- Foot of a hand-pumped bottle jack: joins cylinder, pump and reservoir, and holds the valves between them.
- Datum: cylinder axis at the underside; x right, y rearward, z up.
- Cylinder: M60 x 1.5, seat at z 14. Pump barrel: M24 x 1, at x 77, seat at z 15.
- Reservoir shell: 95 mm bore round the cylinder, mouth at z 18.8.
- Pump link, 6 mm thick, centred on x 77: turns on a 10 mm pin at y 33, z 19, and pulls up with 5.8 kN.
- A 26.5 mm steel column pushes up at the datum with 118 kN. The crossbar round it has 6.6 mm holes at x ±44.
- Oil at up to 650 bar. Inlet, outlet, release and overload valves close with balls and are serviced from the front.
- Damp, oily workshop; 3,000 a year.

Two threaded sockets, a lug and two valve bosses stand on one solid floor. At 3,000 a year a drop forging in S355 pays for its die, because it saves milling all that from a block. Its sides have 5 degrees of draft; seats, bores and the lug's flanks are then machined.

The column bears with 118 kN / 552 mm² = 214 MPa, below the yield of 355, and no passage runs above it.

All valve bores and both 4 mm galleries lie at z 8.5, so straight drillings meet. One stepped bore under the pump holds inlet and outlet balls, with the pump's port between them. Release and overload bores enter the pressure gallery from the front. Their return ports, and the suction port, open into a trough inside the reservoir.

Cylinder and pump seat steel on steel. A groove 1.35 mm deep in each floor holds an O-ring and backs it against the oil. The shell slips over a 94.6 mm collar with its own O-ring groove. Two M6 holes from below take the crossbar's screws.

CAD program (build123d, mm):

```python
"""Jack base."""

from math import radians, sqrt, tan
from build123d import *

JACK_SCREW_X = 44
JACK_TAP_L = 9
JACK_CORE_D = 5
JACK_CORE_L = 11
DRAFT = 5
LEAN = tan(radians(DRAFT))
SOLE_W, SOLE_T, SOLE_R, SOLE_EDGE, SOLE_ROOT_R, ROOT_R = 118, 4, 18, 1.5, 2, 2.5
RING_D, RING_H, RING_SLOPE_H, RING_EDGE = 109, 20, 3, 4
PUMP_X, PUMP_BOSS_D, PUMP_BOSS_H = 77, 39, 24
BRIDGE_W, BRIDGE_H = 37, 15
GUSSET_X, GUSSET_W = 62, 12
VALVE_Z, VALVE_BOSS_R, VALVE_FACE, CHECK_FACE = 8.5, 8, -60, -28.5
RELEASE_X, OVERLOAD_X = 17, 35
FACE_STOCK, SIDE_STOCK = 3, 1  # milled off the valve bosses, and off collar and lug
LUG_Y, LUG_Z, LUG_R, LUG_T = 33, 19, 10, 16
LUG_WEB_L, LUG_WEB_H = 25, 17.5
FLANK_CUTTER, FLANK_Y, FLANK_Z = 8, 22, 6  # the lug's flanks are milled down to this corner
FLOOR_Z, PUMP_FLOOR_Z = 14, 15
LEDGE_Z, LEDGE_W, COLLAR_D, COLLAR_H, COLLAR_LEAD = 18, 10, 94.6, 27, 1  # the shell slips over the collar
SHELL_GROOVE_D = 90
SHELL_GROOVE_Z = 21
SHELL_GROOVE_W = 4
SUMP_D, SUMP_W, SUMP_Z = 78, 8, 17  # a trough in the collar, into which the risers open
CYLINDER_SEAL_D, PUMP_SEAL_D = 50, 12.5  # bores of the O-rings in those two floors
FACE_GROOVE_W, FACE_GROOVE_H = 2.5, 1.35  # they squeeze each ring by 25%, and are filled to 75%
PLUG_WASHER = (8.2, 11.4, 1)  # DIN 7603 A, copper: bore, outside, thickness
RELIEF_W, RELIEF_OVER, LEAD_IN = 2.5, 0.5, 0.5  # thread reliefs, and lead-ins for seals
GALLERY_D, GALLERY_Y, PORT_D = 4, 11, 3  # pressure in front, suction behind
GALLERY_MOUTH = 91.5
GALLERY_SPOT_D = 10
GALLERY_SEAT_D = 4.6
GALLERY_SEAT_L = 4.5
PLUG_BOSS_X, PLUG_BOSS_D, PLUG_BOSS_H = 85, 19, 16  # swellings that give each welded plug a wall of 3.5
FEED_X, SUCTION_X, RETURN_Y, SPILL_Y = 17, 37.5, -35.5, -19  # risers
STRAINER_D = 6
STRAINER_SEAT = 3
FINE_PITCH = 1
FINE_RELIEF_W = 1.5
INLET_SEAT_D = 2.5
INLET_SEAT_Y = 6
OUTLET_SEAT_D = 4.5
OUTLET_SEAT_Y = -7
PLUG_THREAD = 8
PLUG_SHANK = 10.5
PLUG_RECESS_D, PLUG_RECESS_H = 11.6, 0.5  # centres the plug's washer
RELEASE_SEAT_D = 3
RELEASE_SEAT_Y = -29
RELEASE_THREAD = 8
RELEASE_GLAND_D = 10
RELEASE_GLAND_L = 11
OVERLOAD_BALL = 4
OVERLOAD_SEAT_D = 1.5
OVERLOAD_SEAT_Y = -16
OVERLOAD_SPRING_L = 17
GUIDE_T = 2.5
CUP_D = 2.5
OVERLOAD_THREAD = 10
OVERLOAD_GLAND_D, OVERLOAD_GLAND_L = 12, 7.5
SMALL_CORD = 1.8
CYLINDER_D = 60
SHELL_D = 98
PUMP_D = 24
LUG_PIVOT_D = 10
LINK_T = 6
LINK_PLAY = 0.25
LUG_X = PUMP_X - LINK_T / 2 - LINK_PLAY  # the lug's milled face
M6_SCREW = (6, 10, 5)
ON_BASE = (Align.CENTER, Align.CENTER, Align.MIN)
HANGING = (Align.CENTER, Align.CENTER, Align.MAX)


def seated(ball, seat):
    """How far a ball's centre stands from the rim of the hole that it closes."""
    return sqrt(ball**2 - seat**2) / 2


OVERLOAD_Y = OVERLOAD_SEAT_Y - seated(OVERLOAD_BALL, OVERLOAD_SEAT_D)
PLUG_SEAT_Y = CHECK_FACE + PLUG_RECESS_H
PLUG_Y = PLUG_SEAT_Y - PLUG_WASHER[2]
GUIDE_Y = OVERLOAD_Y - seated(OVERLOAD_BALL, CUP_D)
OVERLOAD_TIP_Y = GUIDE_Y - GUIDE_T - OVERLOAD_SPRING_L


def make_ring(bore, outside, t):
    """A washer, gasket, groove or tube, standing on z = 0."""
    with BuildPart() as ring:
        with BuildSketch():
            Circle(outside / 2)
            Circle(bore / 2, mode=Mode.SUBTRACT)
        extrude(amount=t)
    return ring.part


def valve_bores():
    """For each bore along y: its x, its face, and its steps (diameter, y of the step's floor)."""
    release_thread_y = RETURN_Y - PORT_D / 2 - 0.5
    return {
        "check": (PUMP_X, CHECK_FACE, [(PLUG_THREAD, PLUG_Y + PLUG_SHANK + 2 * FINE_PITCH), (PLUG_THREAD - FINE_PITCH, OUTLET_SEAT_Y),
                                       (PLUG_RECESS_D, PLUG_SEAT_Y), (OUTLET_SEAT_D, INLET_SEAT_Y), (INLET_SEAT_D, GALLERY_Y)]),
        "release": (RELEASE_X, VALVE_FACE, [(RELEASE_THREAD, release_thread_y), (RELEASE_GLAND_D, VALVE_FACE + RELEASE_GLAND_L),
                                            (RELEASE_THREAD - FINE_PITCH, RELEASE_SEAT_Y), (RELEASE_SEAT_D, -GALLERY_Y)]),
        "overload": (OVERLOAD_X, VALVE_FACE, [(OVERLOAD_THREAD, round(OVERLOAD_TIP_Y) + 3 * FINE_PITCH), (OVERLOAD_GLAND_D, VALVE_FACE + OVERLOAD_GLAND_L),
                                              (OVERLOAD_THREAD - FINE_PITCH, OVERLOAD_SEAT_Y), (OVERLOAD_SEAT_D, -GALLERY_Y)]),
    }


GALLERIES = ((-GALLERY_Y, GALLERY_MOUTH - FEED_X + PORT_D), (GALLERY_Y, GALLERY_MOUTH - SUCTION_X + PORT_D))  # y, depth
FACE_GROOVES = tuple((x, floor, bore + 2 * SMALL_CORD) for x, floor, bore in ((0, FLOOR_Z, CYLINDER_SEAL_D), (PUMP_X, PUMP_FLOOR_Z, PUMP_SEAL_D)))  # x, z, outside
RISERS = ((FEED_X, -GALLERY_Y), (SUCTION_X, GALLERY_Y), (RELEASE_X, RETURN_Y), (OVERLOAD_X, SPILL_Y), (PUMP_X, 0))


def round_boss(d, h, edge):
    """Drafted, d across at its foot."""
    with BuildPart() as boss:
        Cone(d / 2, d / 2 - h * LEAN, h, align=ON_BASE)
        fillet(boss.edges().sort_by(Axis.Z)[-1], edge)
    return boss.part


def ring_and_collar():
    """Drafted; the collar has stock for the shell's seat."""
    knee, collar = RING_H - RING_SLOPE_H, COLLAR_D / 2 + SIDE_STOCK
    with BuildPart() as ring:
        with BuildSketch(Plane.XZ) as half:
            Polygon((0, 0), (RING_D / 2, 0), (RING_D / 2 - knee * LEAN, knee), (collar + (COLLAR_H - RING_H) * LEAN, RING_H), (collar, COLLAR_H), (0, COLLAR_H), align=None)
            for z, r in ((knee, RING_EDGE), (RING_H, ROOT_R), (COLLAR_H, SOLE_EDGE)):
                fillet(half.vertices().filter_by_position(Axis.Y, z - 0.01, z + 0.01).sort_by(Axis.X)[-1], r)
        revolve(axis=Axis.Z)
    return ring.part


def valve_boss(left, right, face):
    """Drafted, round the valve bores at x = left and right, and out to their face."""
    with BuildPart() as boss:
        with BuildSketch(Plane.XZ) as section:
            with Locations(((left + right) / 2, 0)):
                Trapezoid(right - left + 2 * VALVE_Z * (1 + LEAN), VALVE_Z + VALVE_BOSS_R, 90 - DRAFT, align=(Align.CENTER, Align.MIN))
            fillet(section.vertices().group_by(Axis.Y)[-1], VALVE_BOSS_R)
        extrude(amount=-face)
        split(bisect_by=Plane((0, face, 0), z_dir=(0, 1, -LEAN)))
    return boss.part


def gallery_bridge():
    """Drafted, over the galleries; behind it a gusset ties the lug to the ring."""
    with BuildPart() as bridge:
        for y, length in ((0, PUMP_X), (GUSSET_W, GUSSET_X)):
            with BuildSketch(Plane.YZ) as section:
                with Locations((y, 0)):
                    Trapezoid(BRIDGE_W, BRIDGE_H, 90 - DRAFT, align=(Align.CENTER, Align.MIN))
                fillet(section.vertices().group_by(Axis.Y)[-1], ROOT_R)
            extrude(amount=length)
    return bridge.part


def link_lug():
    """Drafted all round, on a web that ties it to the pump's boss; it runs down to the parting"""
    top = LUG_Z + LUG_R
    with BuildPart() as lug:
        with BuildSketch(Plane.YZ) as side:
            with Locations((LUG_Y, 0)):
                Trapezoid(2 * (LUG_R + 0.5 + LUG_Z * LEAN), top, 90 - DRAFT, align=(Align.CENTER, Align.MIN))
            fillet(side.vertices().group_by(Axis.Y)[-1], LUG_R)
            with Locations((LUG_Y, 0)):
                Rectangle(LUG_WEB_L, LUG_WEB_H, align=(Align.MAX, Align.MIN))
            fillet(side.vertices().group_by(Axis.Y)[1].sort_by(Axis.X)[-1], ROOT_R)
        extrude(amount=2 * LUG_T, both=True)
        with BuildSketch(Plane.XZ):
            Trapezoid(LUG_T + 2 * (SIDE_STOCK + top * LEAN), 2 * top, 90 - DRAFT, align=(Align.CENTER, Align.MIN))
        extrude(amount=-2 * LUG_Y, mode=Mode.INTERSECT)
        fillet([edge for edge in lug.edges() if edge.center().Z > 1 and (abs(edge.center().X) > 1 or edge.center().Y < LUG_Y - LUG_WEB_L + 1)], SOLE_EDGE)
    return lug.part


def roots(builder):
    """The inside corners that the last feature left, above the underside."""
    return [edge for edge in builder.edges(Select.NEW) if edge.center().Z > 0.01]


def jack_base_forging():
    """The base's outer form, drafted from its underside."""
    with BuildPart() as sole:
        with BuildSketch():
            RectangleRounded(SOLE_W, SOLE_W, SOLE_R)
        extrude(amount=SOLE_T, taper=DRAFT)
        fillet(sole.edges().group_by(Axis.Z)[-1], SOLE_EDGE)
    with BuildPart() as forging:
        add(ring_and_collar())
        # The twin boss of release and overload valve
        add(valve_boss(RELEASE_X, OVERLOAD_X, VALVE_FACE - FACE_STOCK))
        fillet(roots(forging), ROOT_R)
        add(gallery_bridge())
        fillet(roots(forging), ROOT_R)
        add(sole.part)
        fillet(roots(forging), SOLE_ROOT_R)
        # The bosses of the pump, of the galleries' plugs and of the check valves
        with Locations((PUMP_X, 0, 0)):
            add(round_boss(PUMP_BOSS_D, PUMP_BOSS_H, RING_EDGE))
        fillet(roots(forging), ROOT_R)
        with Locations((PLUG_BOSS_X, 0, 0)), GridLocations(0, 2 * GALLERY_Y, 1, 2):
            add(round_boss(PLUG_BOSS_D, PLUG_BOSS_H, ROOT_R), rotation=(0, 0, 180))
        fillet(roots(forging), ROOT_R)
        add(valve_boss(PUMP_X, PUMP_X, CHECK_FACE - FACE_STOCK))
        fillet(roots(forging), ROOT_R)
        with Locations((LUG_X - LUG_T / 2, 0, 0)):
            add(link_lug())
        fillet(roots(forging), SOLE_EDGE)
    return forging.part


with BuildPart() as base:
    add(jack_base_forging())
    # Seat of the shell, with its lead-in and its O-ring's groove, and the sump
    with BuildSketch(Plane.XZ):
        seat = COLLAR_D / 2
        Polygon((seat, LEDGE_Z), (seat + LEDGE_W, LEDGE_Z), (seat + LEDGE_W, COLLAR_H), (seat - COLLAR_LEAD * tan(radians(30)), COLLAR_H), (seat, COLLAR_H - COLLAR_LEAD), align=None)
    revolve(axis=Axis.Z, mode=Mode.SUBTRACT)
    with Locations((0, 0, SHELL_GROOVE_Z)):
        add(make_ring(SHELL_GROOVE_D, SHELL_D, SHELL_GROOVE_W), mode=Mode.SUBTRACT)
    with Locations((0, 0, SUMP_Z)):
        add(make_ring(SUMP_D - SUMP_W, SUMP_D + SUMP_W, COLLAR_H), mode=Mode.SUBTRACT)
    # Threaded sockets of cylinder and pump, each ending in a relief
    for x, floor, d, relief in ((0, FLOOR_Z, CYLINDER_D, RELIEF_W), (PUMP_X, PUMP_FLOOR_Z, PUMP_D, FINE_RELIEF_W)):
        with Locations((x, 0, floor)):
            Cylinder(d / 2, COLLAR_H, align=ON_BASE, mode=Mode.SUBTRACT)
            Cylinder((d + RELIEF_OVER) / 2, relief, align=ON_BASE, mode=Mode.SUBTRACT)
    # A groove in each floor centres its O-ring, and backs it against the oil with its outer wall
    for x, floor, d in FACE_GROOVES:
        with Locations((x, 0, floor - FACE_GROOVE_H)):
            add(make_ring(d - 2 * FACE_GROOVE_W, d, FACE_GROOVE_H), mode=Mode.SUBTRACT)
    # Tapped from below for the jack screws
    with GridLocations(2 * JACK_SCREW_X, 0, 2, 1):
        Cylinder(M6_SCREW[0] / 2, JACK_TAP_L, align=ON_BASE, mode=Mode.SUBTRACT)
        Cylinder(JACK_CORE_D / 2, JACK_CORE_L, align=ON_BASE, mode=Mode.SUBTRACT)
    # Milled faces and stepped valve bores; each ball is struck onto the edge of its seat
    for x, face, steps in valve_bores().values():
        with Locations((x, face, 0)):
            Box(3 * VALVE_BOSS_R, 2 * FACE_STOCK, RING_H, align=(Align.CENTER, Align.MAX, Align.MIN), mode=Mode.SUBTRACT)
        for d, floor in steps:
            with BuildSketch(Plane.XZ.offset(-face)):
                with Locations((x, VALVE_Z)):
                    Circle(d / 2)
            extrude(amount=face - floor, mode=Mode.SUBTRACT)
    for x, d in ((RELEASE_X, RELEASE_GLAND_D), (OVERLOAD_X, OVERLOAD_GLAND_D)):
        with Locations(Plane((x, VALVE_FACE, VALVE_Z), z_dir=(0, 1, 0))):
            Cone(d / 2 + LEAD_IN, d / 2, LEAD_IN / tan(radians(30)), align=ON_BASE, mode=Mode.SUBTRACT)
    # Pressure and suction galleries, spot-faced and counterbored for their plugs
    for y, length in GALLERIES:
        for d, depth in ((GALLERY_SPOT_D, -PUMP_BOSS_D), (GALLERY_SEAT_D, GALLERY_SEAT_L), (GALLERY_D, length)):
            with BuildSketch(Plane.YZ.offset(GALLERY_MOUTH)):
                with Locations((y, VALVE_Z)):
                    Circle(d / 2)
            extrude(amount=-depth, mode=Mode.SUBTRACT)
    # Risers to the ram, the reservoir and the pump
    with BuildSketch(Plane.XY.offset(VALVE_Z)):
        with Locations(*RISERS):
            Circle(PORT_D / 2)
    extrude(amount=COLLAR_H, mode=Mode.SUBTRACT)
    with Locations((SUCTION_X, GALLERY_Y, SUMP_Z)):
        Cylinder(STRAINER_D / 2, STRAINER_SEAT, align=HANGING, mode=Mode.SUBTRACT)
    # The lug's flanks and its pin's hole
    with BuildSketch(Plane.XY.offset(FLANK_Z)):
        with Locations((LUG_X - LUG_T / 2, FLANK_Y + LUG_Y / 2)), GridLocations(LUG_T + FLANK_CUTTER, 0, 2, 1):
            SlotCenterToCenter(LUG_Y, FLANK_CUTTER, rotation=90)
    extrude(amount=COLLAR_H, mode=Mode.SUBTRACT)
    with BuildSketch(Plane.YZ.offset(LUG_X)):
        with Locations((LUG_Y, LUG_Z)):
            Circle(LUG_PIVOT_D / 2)
    extrude(amount=-LUG_T, mode=Mode.SUBTRACT)

result = base.part
```
